Two pluggable modules lie on this floor, and it must latch them. Millimetres: x from the mouth, y from the centre plane, z from the floor's underside.

Requirements:
- Modules at y = ±7.125, with 0.4 height play. Post underneath: triangle 2.65 wide, 2.6 long, 0.65 high, flat face forward at x = 2.5. It bears a 90 N forward pull and springs past on entry, 100 times.
- Walls: y = 14.125 to 14.375 each side, down to z = 0.75, or 0 ahead of x = 6.1. Catches 1.5 x 0.9, 0.35 proud, at x = 10.5 and 23.5, z = 1.8. Dovetail notches at x = 2.55, 1.35 wide below, 1.65 above. The lowest bezel finger on each wall, z = 1.95 to 3.25, reaches back to x = 6.3 when pressed flat: keep clear.
- Pin shoulders 1.8 long pass through: at y = 14.25, x = 12.45, 22.15, 31.85; at y = -14.25, x = 17.3, 27; at y = 0, x = 12, 19, 33.
- Divider tabs, in pairs 2.45 long and 0.25 thick: y = 0, x = 2.6, 8.8, 28.9.
- Bezel 0.65 below, at x = 3 to 5: ground it.
- Board from x = 10, face z = -0.25, 2.4 thick; ground through 1.4 holes, placed freely.
- Connectors from x = 34.5.
- 500,000 a year, rustproof.

The latch decides the metal. A post on a module lying low pushes the tongue down 1.26 mm at 9.65 from its root, a strain of 1.5 x 0.25 x 1.26 / 9.65² = 0.51%. Spring-temper phosphor bronze just returns from that. It is stamped from 0.25 mm strip, then nickel-plated, cut edges included.

Each tongue is 5 wide, rises at 4 degrees and ends in a short down-turned lip. Its triangular hole has rounded corners. The necks beside it carry 90 / (2 x 0.76 x 0.25) = 237 MPa.

The sides fold up outside the walls, with windows that snap over the catches. Two keys at the nose are staked into the dovetails and take the pull first. Slots run through the side bends, so that the wall pins can pass.

Four fingers reach 0.7 down where their ramps end, to touch the bezel. Six bow-shaped pins each wipe one side of a board hole; they ground the floor but do not hold it. The floor ends at x = 33.6, clear of the connectors.

CAD program (FreeCAD, mm):

```python
"""Floor."""

import FreeCAD as App
import Part
from FreeCAD import Vector
from math import cos, radians, sin, tan

T = 0.25
FLOOR_R = 0.5
CORNER_R = 0.15
SLIT = 0.3
PLAY, END_PLAY = 0.05, 0.1  # under the flanges, between cut edges
PORT_W = 14
PITCH = PORT_W + T
WIDTH = 2 * PORT_W + 3 * T
SIDES = (-1, 1)
PORTS = [side * PITCH / 2 for side in SIDES]
FLANGE_Y = WIDTH / 2 + PLAY  # inner face of the side flanges
FINGER_W = 1.3
FLOOR_FINGER_LEGS = [(0.6, 0), (1.05, 42), (4.1, 5)]  # the ramps drop 0.7, for the bezel 0.65 below
FINGER_SLIT_L = 6.5
FLOOR_FINGER_X, FLOOR_FINGER_Y = 1.3, 4.8
LATCH_W, LATCH_ROOT_X = 5, 12
LATCH_FLAT, LATCH_ARM, LATCH_LIP = 1, 10, 1.1  # the short lip drops ahead of the bezel
LATCH_RISE, LATCH_LEAD = 4, 40  # degrees; set low, for a short stroke; pulled straight, it still lies behind the post
LATCH_HOLE_X, LATCH_HOLE_W, LATCH_HOLE_L, LATCH_HOLE_R = 2.35, 3.8, 3.7, 0.25  # before its corners are rounded
PIN_L = 2.3
PIN_SHOULDER = 1.8
WALL_PIN_PITCH, WALL_PIN_COUNT = 9.7, 4
WALL_PIN_X = {-1: 17.3, 1: 12.45}  # staggered
DIVIDER_PIN_X = (12, 19, 33, 40)
PIN_SLOT_L, SLOT_W = PIN_SHOULDER + 2 * END_PLAY, 0.45
BOW_ROOT_W, BOW_ROOT_Z, BOW_REACH = 0.8, -0.6, 1.15
BOW_ARCS = [[(BOW_ROOT_W / 2, BOW_ROOT_Z), (0.65, -1.3), (0.1, -PIN_L)],  # back
            [(-0.05, -0.85), (0.2, -1.4), (-0.15, -2)]]  # hollow, under a lead-in to the root
BOW_WINDOW_W, BOW_WINDOW_L = 2.4, 3.5
BOW_REAR_X, BOW_REAR_Y = 30.8, (6.05, 11.15)
BOW_FRONT_X, BOW_FRONT_Y = 13.1, -0.9  # y from the port's middle
FLOOR_L, NOSE_L = 33.6, 6.2
FLANGE_H, FLANGE_STEP_X, FLANGE_STEP_Z, FLANGE_R = 3.2, 7.2, 2, 0.4
TRAY_R = 0.75  # inside; these bends lie along the grain
FLANGE_SLOT_W, FLANGE_SLOT_Z = 0.9, 1.05
RELIEF_W, RELIEF_DEPTH = 0.5, 0.85  # before the flanges
KEY_X, KEY_L = 2.55, 1.3  # the floor's keys in the nose of the walls
KEY_FLARE = 0.15  # staked into the dovetail of their notches
CATCH_PLAY = 0.15
FLOOR_CATCH_X, FLOOR_CATCH_Z, FLOOR_CATCH = (10.5, 23.5), 1.8, (1.5, 0.9)  # width, length
FLOOR_SLOT_X, FLOOR_SLOT_L = (2.6, 8.8, 28.9), 2.8
WALL_PINS = {side: [x + i * WALL_PIN_PITCH for i in range(WALL_PIN_COUNT)] for side, x in WALL_PIN_X.items()}
BOWS = [(BOW_REAR_X, side * y, side * belly) for side in SIDES for y, belly in zip(BOW_REAR_Y, (1, -1))]
BOWS += [(BOW_FRONT_X, port + BOW_FRONT_Y, 1) for port in PORTS]

ORIGIN = Vector(0, 0, 0)
X, Y, Z = Vector(1, 0, 0), Vector(0, 1, 0), Vector(0, 0, 1)


def line(start, end):
    """Straight edge."""
    return Part.LineSegment(start, end).toShape()


def arc(start, middle, end):
    """Edge along an arc through three points."""
    return Part.Arc(start, middle, end).toShape()


def edges_along(shape, axis):
    """Straight edges parallel to axis."""
    return [
        edge for edge in shape.Edges
        if isinstance(edge.Curve, Part.Line) and abs(edge.tangentAt(edge.FirstParameter).dot(axis)) > 0.9999
    ]


def block(x, y, length, width, height):
    """Box that stands on z = 0, runs rearward from x, and is centred on y."""
    return Part.makeBox(length, width, height, Vector(x, y - width / 2, 0))


def slot(x, y, length, width, height, angle=0):
    """Round-ended slot centred on x, y; its length is overall."""
    r, end = width / 2, (length - width) / 2
    a, b, c, d = Vector(-end, -r, 0), Vector(end, -r, 0), Vector(end, r, 0), Vector(-end, r, 0)
    outline = Part.Wire([
        line(a, b), arc(b, Vector(end + r, 0, 0), c),
        line(c, d), arc(d, Vector(-end - r, 0, 0), a),
    ])
    return Part.Face(outline).extrude(Z * height).rotated(ORIGIN, Z, angle).translated(Vector(x, y, 0))


def polar(start, length, direction):
    """Point at a distance from start, in a direction in degrees."""
    return start + Vector(length * cos(radians(direction)), 0, length * sin(radians(direction)))


def strip(start, legs, radius, width):
    """Bent strip whose middle runs from start (x, z) along legs of (length to the corner, direction)."""
    start = Vector(start[0], -width / 2, start[1])
    middle_r = radius + T / 2
    turns = [following[1] - leg[1] for leg, following in zip(legs, legs[1:])] + [0]
    setback = 0
    middle = []  # both ends of each flat, and the middle of each bend
    for (length, direction), turn in zip(legs, turns):
        length, setback = length - setback, middle_r * tan(radians(abs(turn) / 2))
        end = polar(start, length - setback, direction)
        middle += [(start, direction), (end, direction)]
        if turn:
            half_chord = 2 * middle_r * sin(radians(abs(turn) / 4))
            chord = 2 * middle_r * sin(radians(abs(turn) / 2))
            middle.append((polar(end, half_chord, direction + turn / 4), direction + turn / 2))
            start = polar(end, chord, direction + turn / 2)

    left = [polar(point, T / 2, direction + 90) for point, direction in middle]
    right = [polar(point, T / 2, direction - 90) for point, direction in reversed(middle)]
    outline = []
    for previous, side in ((right, left), (left, right)):
        outline += [line(previous[-1], side[0]), line(side[0], side[1])]
        for bend_start, bend, bend_end, flat_end in zip(side[1::3], side[2::3], side[3::3], side[4::3]):
            outline += [arc(bend_start, bend, bend_end), line(bend_end, flat_end)]
    return Part.Face(Part.Wire(outline)).extrude(Y * width)


def slots_with_reliefs(points, length, width, height):
    """Slots whose corners are relieved, so that a sheared edge seats in them."""
    slots = [block(x - length / 2, y, length, width, height) for x, y in points]
    reliefs = [
        slot(x + end * (length - SLIT) / 2, y, width + SLIT, SLIT, height, 90)
        for x, y in points for end in SIDES
    ]
    return slots[0].multiFuse(slots[1:] + reliefs).removeSplitter()


def finger_window(length):
    """Opening round a bezel finger, with a slit along each side."""
    slits = [slot(FINGER_SLIT_L / 2, side * (FINGER_W + SLIT) / 2, FINGER_SLIT_L, SLIT, T) for side in SIDES]
    return block(SLIT, 0, length - SLIT, FINGER_W + SLIT, T).multiFuse(slits).removeSplitter()


def finger(legs, radius):
    """Bezel finger: a steep ramp at the mouth, and a free end that points rearward."""
    return strip((0, -T / 2), legs, radius, FINGER_W).rotated(ORIGIN, X, 180)


def latch():
    """Tongue that rises toward the mouth and ends in a lead-in."""
    bend_x = LATCH_ROOT_X - LATCH_FLAT
    legs = [(LATCH_FLAT, 180), (LATCH_ARM, 180 - LATCH_RISE), (LATCH_LIP, 180 + LATCH_LEAD)]
    tongue = strip((LATCH_ROOT_X, T / 2), legs, FLOOR_R, LATCH_W)
    edge = (LATCH_HOLE_X - bend_x) / cos(radians(LATCH_RISE))
    corners = [
        Vector(edge, LATCH_HOLE_W / 2, -T),
        Vector(edge, -LATCH_HOLE_W / 2, -T),
        Vector(edge + LATCH_HOLE_L, 0, -T),
    ]
    hole = Part.Face(Part.makePolygon(corners + corners[:1])).extrude(Z * (2 * T))
    hole = hole.makeFillet(LATCH_HOLE_R, edges_along(hole, Z))
    hole = hole.rotated(ORIGIN, Y, LATCH_RISE).translated(Vector(bend_x, 0, T / 2))
    return tongue.cut(hole)


def bow_pin(belly):
    """Half an eye, bent down from the floor; it bulges toward belly."""
    root = strip((0, T / 2), [(BOW_REACH, 0), (T / 2 - BOW_ROOT_Z, -90)], FLOOR_R, BOW_ROOT_W)
    x = BOW_REACH - T / 2
    back, hollow = [[Vector(x, belly * y, z) for y, z in points] for points in BOW_ARCS]
    corner = Vector(x, -belly * BOW_ROOT_W / 2, BOW_ROOT_Z)
    outline = Part.Wire([
        arc(*back),
        line(back[2], hollow[2]),
        arc(hollow[2], hollow[1], hollow[0]),
        line(hollow[0], corner),
        line(corner, back[0]),
    ])
    bow = Part.Face(outline).extrude(X * T)
    return root.fuse(bow).removeSplitter()


flange_y, leg = FLANGE_Y + T / 2, FLANGE_H - T / 2
fingers = [Vector(FLOOR_FINGER_X, port + side * FLOOR_FINGER_Y, 0) for port in PORTS for side in SIDES]

# Tray, and the nose between the walls with its keys
tray = strip((-flange_y, FLANGE_H), [(leg, -90), (2 * flange_y, 0), (leg, 90)], TRAY_R, FLOOR_L - NOSE_L)
tray = tray.rotated(ORIGIN, Z, 90).translated(Vector((NOSE_L + FLOOR_L) / 2, 0, 0))
reliefs = [
    slot(NOSE_L - RELIEF_W / 2, side * WIDTH / 2, 2 * RELIEF_DEPTH, RELIEF_W, T, 90)
    for side in SIDES
]
nose = block(0, 0, NOSE_L, WIDTH - 2 * T, T).fuse(block(KEY_X - KEY_L / 2, 0, KEY_L, WIDTH, T))
for relief in reliefs:
    nose = nose.cut(relief)
floor = tray.fuse(nose.removeSplitter())
for side in SIDES:
    y = side * PITCH - T / 2
    corners = [
        Vector(KEY_X - KEY_L / 2, y, 0),
        Vector(KEY_X + KEY_L / 2, y, 0),
        Vector(KEY_X + KEY_L / 2 + KEY_FLARE, y, T),
        Vector(KEY_X - KEY_L / 2 - KEY_FLARE, y, T),
    ]
    dovetail = Part.Face(Part.makePolygon(corners + corners[:1])).extrude(Y * T)
    floor = floor.fuse(dovetail)

# Step, corners and snap windows of the flanges
step = Part.makeBox(FLANGE_STEP_X - NOSE_L, 2 * WIDTH, FLANGE_H, Vector(NOSE_L, -WIDTH, FLANGE_STEP_Z))
floor = floor.cut(step).removeSplitter()
floor = floor.makeFillet(
    FLANGE_R, [edge for edge in edges_along(floor, Y) if edge.CenterOfMass.z > FLANGE_STEP_Z - T]
)
for x in FLOOR_CATCH_X:
    length, height = FLOOR_CATCH[0] + 2 * CATCH_PLAY, FLOOR_CATCH[1]
    catch_window = Part.makeBox(
        length, 2 * WIDTH, height,
        Vector(x - length / 2, -WIDTH, FLOOR_CATCH_Z + PLAY - height / 2),
    )
    floor = floor.cut(catch_window.makeFillet(CORNER_R, edges_along(catch_window, Y)))

# Slots for the wall pins, right through the bends
wall_pins = [(x, side * FLANGE_Y) for side in SIDES for x in WALL_PINS[side] if x < FLOOR_L]
floor = floor.cut(slots_with_reliefs(wall_pins, PIN_SLOT_L, FLANGE_SLOT_W, FLANGE_SLOT_Z))

# Slots for the divider, and the openings round latches and bow pins
divider_pins = [(x, 0) for x in DIVIDER_PIN_X if x < FLOOR_L]
floor = floor.cut(slots_with_reliefs(divider_pins, PIN_SLOT_L, SLOT_W, T))
for x in FLOOR_SLOT_X:
    floor = floor.cut(block(x - FLOOR_SLOT_L / 2, 0, FLOOR_SLOT_L, SLOT_W, T))
for port in PORTS:
    slit_ends = [
        Part.makeCylinder(SLIT / 2, T, Vector(LATCH_ROOT_X - SLIT / 2, port + side * (LATCH_W + SLIT) / 2, 0))
        for side in SIDES
    ]
    latch_opening = block(0, port, LATCH_ROOT_X - SLIT / 2, LATCH_W + 2 * SLIT, T).multiFuse(slit_ends)
    floor = floor.cut(latch_opening.removeSplitter())
for x, y, _ in BOWS:
    bow_window = block(x, y, BOW_WINDOW_L, BOW_WINDOW_W, T)
    floor = floor.cut(bow_window.makeFillet(CORNER_R, edges_along(bow_window, Z)))
for port in PORTS:
    floor = floor.fuse(latch().translated(Vector(0, port, 0)))
for x, y, belly in BOWS:
    floor = floor.fuse(bow_pin(belly).translated(Vector(x, y, 0)))

# Bezel fingers
for place in fingers:
    floor = floor.cut(finger_window(FINGER_SLIT_L - SLIT / 2).translated(place))
    floor = floor.fuse(finger(FLOOR_FINGER_LEGS, FLOOR_R).translated(place))

result = floor.removeSplitter()
Part.show(result)
```
